- Front half of a robot's head. It holds a dark window and both ear inserts, all glued in.
- Datum: nod axis at the middle plane; left, forward, up; mm.
- Crown: M3 standoff from the head's frame, end at 17 left, 38 forward, 151 up.
- Chin: two M3 from below at ±14, 85.5 forward; the frame's face is 48.9 down.
- Window: 64 wide at 45 down, 112 wide from 35 to 98 up. A short gate stub, 6 wide, remains on its lower edge.
- Ear inserts: egg-shaped, about 107 × 110, centred about 33 forward and 48 up.
- The rear half meets it 10 to 17 forward of the axis, and up to about 34 at the jaw; 162 wide, crown 160 up.
- The head nods ±23° over the neck. The neck's turntable is 94 across, its top 84 down; a strut on it, 8 wide at the middle plane, begins 31 forward and 74 down.
- 150 a year, painted.

Window, display and seam all face forward, so the mould opens forward and the shell is one PC-ABS piece with a 2.5 mm wall. The ears stay separate inserts, since any detail on the sides would lie across this pull.

The window's opening is tapered and leaves a 0.1 mm glue line, with a small notch for the gate stub. The jaw is cut away underneath so that the shell can nod over the neck.

All three screws run across the pull. At the crown the wall is sunk to a flat boss inside and a flat seat outside, so the screw clamps square on the standoff. At the chin the floor rests on the frame as it is, sloping 0.6° for draft. The holes are drilled afterwards at 4 mm, which lets the shell float 0.5 mm each way to even out the seam.

The part in CadQuery (millimetres):

```python
"""Face shell. x runs left, y back and z up from the floor under the robot; the nod axis lies at y = -12, z = 1530."""

import math
import cadquery as cq


def polar(r, degrees, u=0, v=0):
    return u + r * math.cos(math.radians(degrees)), v + r * math.sin(math.radians(degrees))


HEIGHT = 1690
WALL = 2.5
SEAM = 0.8
DRAFT = 0.6
HEAD_ROWS = [(1478, -44, 44, -119, 18, 2.8, 2.6), (1503, -59, 59, -121, 44, 2.7, 2.4), (1540, -74, 74, -124, 66, 2.6, 2.3), (1580, -81, 81, -125, 77, 2.5, 2.2), (1604, -81, 81, -123, 78, 2.4, 2.2), (HEIGHT, -81, 81, -122, 78, 2.3, 2.2)]
HEAD_ROUND = 80
SERVO_L = 44
YOKE_X = 30
FACE_Y = -101
CHIN_Z = 1478.6
GLUE_LINE = 0.1
COVER_HOLE = 4
VISOR_Z = 1485
VISOR_GATE = 6
EAR = (-46, 1578)
HEAD_SEAM = [(-88, 1400), (-38.5, 1503), (-29, 1540), (-24, 1580), (-22, 1620), (-22, 1760)]  # along the head's widest line


def belt(plane, *wheels):
    """The wire of tangents and arcs run anticlockwise round circles (u, v, r); a negative r is a hollow, 0 a sharp corner."""
    runs = []
    for (u, v, r), (p, q, s) in zip(wheels, wheels[1:] + wheels[:1]):
        heading = math.atan2(q - v, p - u) - math.asin((s - r) / math.hypot(p - u, q - v))
        out = cq.Vector(math.sin(heading), -math.cos(heading))
        runs.append((cq.Vector(u, v) + out * r, cq.Vector(p, q) + out * s, heading))
    path = plane.moveTo(runs[-1][1].x, runs[-1][1].y)
    for (u, v, r), (_, arrive, before), (leave, end, after) in zip(wheels, runs[-1:] + runs, runs):
        if (leave - arrive).Length > 1e-6:
            half = before + ((after - before) % math.tau - (math.tau if r < 0 else 0)) / 2
            path = path.threePointArc((u + r * math.sin(half), v - r * math.cos(half)), (leave.x, leave.y))
        path = path.lineTo(end.x, end.y)
    return path.close()


def outline(plane, *corners):
    """A polygon anticlockwise through corners (u, v) or (u, v, radius)."""
    wheels = []
    for a, b, c in zip(corners[-1:] + corners, corners, corners[1:] + corners[:1]):
        here, radius = cq.Vector(*b[:2]), b[2] if len(b) > 2 else 0
        back, on = (cq.Vector(*a[:2]) - here).normalized(), (cq.Vector(*c[:2]) - here).normalized()
        turn = on.cross(back).z
        centre = here + (back + on) * (radius / abs(turn))
        wheels.append((centre.x, centre.y, math.copysign(radius, turn)))
    return belt(plane, *wheels)


def tapered(first, second):
    """A cutter with draft, from one wire to another."""
    return cq.Workplane(obj=cq.Solid.makeLoft([first.val(), second.val()], True))


def section(z, x0, x1, y0, y1, front, back, count=28):
    """The closed outline at height z. Fullness: 2 an ellipse, 3 full, 6 nearly square."""
    points = []
    for k in range(count):
        c, s = polar(1, 90 + (k + 1.5) * 360 / count)
        n = front if s < 0 else back
        r = (abs(c) ** n + abs(s) ** n) ** (-1 / n)
        points.append(cq.Vector((x0 + x1 + (x1 - x0) * r * c) / 2, (y0 + y1 + (y1 - y0) * r * s) / 2, z))
    return cq.Wire.assembleEdges([cq.Edge.makeSpline(points, periodic=True, parameters=list(range(count + 1)))])


def rounded(row, depth):
    """Rows that close an end over depth: x and y shrink as on a circle."""
    z, x0, x1, y0, y1, *n = row
    x, y, out = (x0 + x1) / 2, (y0 + y1) / 2, []
    for f in (0.1, 0.2, 0.35, 0.5, 0.65, 0.78, 0.88, 0.95, 0.99, 1):
        out.append((z + depth * (1 - math.sqrt(1 - f * f)), x + (x0 - x) * f, x + (x1 - x) * f, y + (y0 - y) * f, y + (y1 - y) * f, *n))
    return out


def even(rows, step):
    """Rows at even steps, on curves that pass through the given ones and never overshoot them."""
    steps = [math.hypot(b[0] - a[0], max(abs(v - u) for u, v in zip(a[1:5], b[1:5]))) for a, b in zip(rows, rows[1:])]
    rates = [[(v - u) / h for u, v in zip(a, b)] for a, b, h in zip(rows, rows[1:], steps)]
    slopes = [rates[0], *([2 * p * q / (p + q) if p * q > 0 else 0 for p, q in zip(a, b)] for a, b in zip(rates, rates[1:])), rates[-1]]
    run, out = [sum(steps[:k]) for k in range(len(steps) + 1)], []
    count = min(max(round(run[-1] / step), 12), 36)
    for i in range(count):
        s = i * run[-1] / (count - 1)
        k = min(sum(r <= s for r in run), len(steps)) - 1
        t, h = (s - run[k]) / steps[k], steps[k]
        out.append([(1 + 2 * t) * (1 - t) ** 2 * a + t * (1 - t) ** 2 * h * p + t * t * (3 - 2 * t) * b + t * t * (t - 1) * h * q for a, b, p, q in zip(rows[k], rows[k + 1], slopes[k], slopes[k + 1])])
    return out


def head_skin(wall):
    """The solid that lies wall under the outer face; a room runs past the open end."""
    rows, last = HEAD_ROWS, len(HEAD_ROWS) - 1
    near = [(rows[max(k - 1, 0)], rows[min(k + 1, last)]) for k in range(last + 1)]
    rows = [(r[0], *(r[i] + wall * math.hypot(1, (b[i] - a[i]) / (b[0] - a[0])) * (1 if i % 2 else -1) for i in range(1, 5)), *r[5:]) for r, (a, b) in zip(rows, near)]
    bottom, *middle, top = rows
    bottom = (bottom[0] - wall / 10, *bottom[1:])
    crown = rounded((top[0] - wall, *top[1:]), wall - HEAD_ROUND)[::-1]
    return cq.Workplane(obj=cq.Solid.makeLoft([section(*row) for row in even([bottom, *middle, *crown], 16)]))


CARRIER_X = SERVO_L - YOKE_X
CARRIER_TOP, CROWN_POSTS = 1626, {(CARRIER_X + 3, -50): 55}
CHIN_POSTS = [(x, FACE_Y + 3.5) for x in (-14, 14)]


def head_body(wall=0):
    """The chin's floor rises a little to the front, for draft."""
    floor = (
        cq.Workplane("XY")
        .box(180, 84, 10)
        .translate((0, -8, -5))
        .rotate((0, 0, 0), (1, 0, 0), -DRAFT)
        .translate((0, CHIN_POSTS[0][1], CHIN_Z + wall))
    )
    return head_skin(wall).cut(floor)


def head_half():
    """What the face shell takes of the head."""
    corners = [(y - SEAM / 2, z) for y, z in HEAD_SEAM]
    corners += [(-200, HEAD_SEAM[-1][1]), (-200, HEAD_SEAM[0][1])]
    return cq.Workplane("YZ").polyline(corners).close().extrude(125, both=True)


def under_jaw():
    return outline(
        cq.Workplane("YZ"),
        (120, 1390), (120, 1530), (-20, 1494, 40), (-55, CHIN_Z + 4, 20), (-70, CHIN_Z + 3), (-70, 1390),
    ).extrude(150, both=True)


def ear_zone(gap):
    """An egg that is tallest at the head's seam."""
    y, z = EAR

    def egg(x, gap):
        return belt(cq.Workplane("YZ", origin=(x, 0, 0)), (y, z, 52 + gap), (-33.5, z - 24, 31 + gap), (-22, z + 24, 31 + gap))

    return tapered(egg(20, gap), egg(130, gap - 110 * math.tan(math.radians(DRAFT))))


def face_window(y, gap):
    half = [(32 + gap, VISOR_Z - gap, 8), (56 + gap, 1565, 120), (56 + gap, 1628 + gap, 16)]
    return outline(cq.Workplane("XZ", origin=(0, y, 0)), *half, *((-u, *rest) for u, *rest in half[::-1]))


def visor_zone(gap):
    return tapered(face_window(-170, gap - 1), face_window(-60, gap + 1))


def flat(spot, length, above, across):
    """A shallow cone for a crown screw, with its floor so far above the standoff's end. It runs out to the front."""
    return (
        cq.Workplane("XY", origin=(0, -10, 0))
        .slot2D(20 + across, across, 90)
        .workplane(offset=6)
        .slot2D(20 + across + 18, across + 18, 90)
        .loft(ruled=True)
        .rotate((0, 0, 0), (1, 0, 0), DRAFT)
        .translate((*spot, CARRIER_TOP + length + above))
    )


ear = ear_zone(GLUE_LINE)
zone = head_half().cut(under_jaw()).cut(ear).cut(ear.mirror("YZ"))
shell = head_body().intersect(zone).cut(head_body(WALL))

# room for the stub of the visor's gate
spread = 2 * 20 * math.tan(math.radians(DRAFT))
stub = (
    cq.Workplane("XZ", origin=(0, -130, VISOR_Z + 0.1))
    .rect(VISOR_GATE + 2, 1.8)
    .workplane(offset=-20)
    .rect(VISOR_GATE + 2 + spread, 1.8 + spread)
    .loft(ruled=True)
)
shell = shell.cut(visor_zone(GLUE_LINE)).cut(stub)

# a flat boss inside for each standoff and a flat seat outside for the head
for spot, length in CROWN_POSTS.items():
    shell = shell.union(flat(spot, length, 0, 8.5).intersect(head_body(WALL / 2)))
    shell = shell.cut(flat(spot, length, WALL, 7))

crown_holes = (
    cq.Workplane("XY", origin=(0, 0, CARRIER_TOP - 1))
    .pushPoints(list(CROWN_POSTS))
    .circle(COVER_HOLE / 2)
    .extrude(HEIGHT - CARRIER_TOP + 1)
)
chin_holes = (
    cq.Workplane("XY", origin=(0, 0, CHIN_Z + WALL + 1))
    .pushPoints(CHIN_POSTS)
    .circle(COVER_HOLE / 2)
    .extrude(-10)
)

result = shell.cut(crown_holes).cut(chin_holes)
```
